- Needed: 360 a year, six on each machine.
- The deck of a laboratory robot has shallow nests for microplates. A raised post at one end of a nest steers a plate that is put down by hand slightly too far along.
- Datum: an M4 thread through the 6 mm deck, on the deck's top face. The nest's end wall, which locates the plate, lies 9.2 mm from the thread's axis; its lead-in and corner relief reach up to 2.2 mm nearer. The next nest's wall, where there is one, is 12.6 mm away on the opposite side.
- The post must stay clear of seated plates in both nests, and lead in a plate that lands up to 2.5 mm beyond the end wall. It may overhang lead-in and relief.
- Height: at most 10 mm, so that fingers can still grip the plate. Nothing may stand proud of the post's top.
- Light knocks from plates; splashes of acetonitrile and trifluoroacetic acid; wiped daily.

A round post needs no alignment when it is screwed down, and it is quick to turn from bar. With a diameter of 18 mm its flank stands 0.2 mm behind the wall that locates the plate, and 3.6 mm remain to the next nest's wall.

The top edge has a 2.5 mm bevel at 45°. A plate that lands up to 2.7 mm past the nest's end wall meets this slope and slides down. Below it, 2 mm of straight flank remain, which makes the post 4.5 mm high and leaves the plate easy to grip.

One countersunk M4 screw holds it. The countersink is 9.2 mm wide in a top face of 13 mm, so the head is sunk and a ring of flat metal remains round it. The clearance hole is 4.5 mm.

Aluminium 6061 is easy to machine, and anodising gives it a hard surface that wipes clean. Bevel, hole and countersink are cut in one clamping before parting off.

CAD program (CadQuery, mm):

```python
"""Nest post."""

import cadquery as cq

CLEAR = {2.2: 2.7, 2.5: 2.9, 2.9: 3.4, 3: 3.4, 4: 4.5, 5: 5.5, 6: 6.6, 8: 9}
COUNTERSINK = 2.3
NEST_POST, NEST_BEVEL = (18, 4.5), 2.5


d, high = NEST_POST
post = (
    cq.Workplane("XY")
    .circle(d / 2)
    .extrude(high)
    .faces(">Z")
    .edges()
    .chamfer(NEST_BEVEL)
    .faces(">Z")
    .workplane(origin=(0, 0, high))
    .cskHole(CLEAR[4], COUNTERSINK * 4, 90)
)

result = post
```
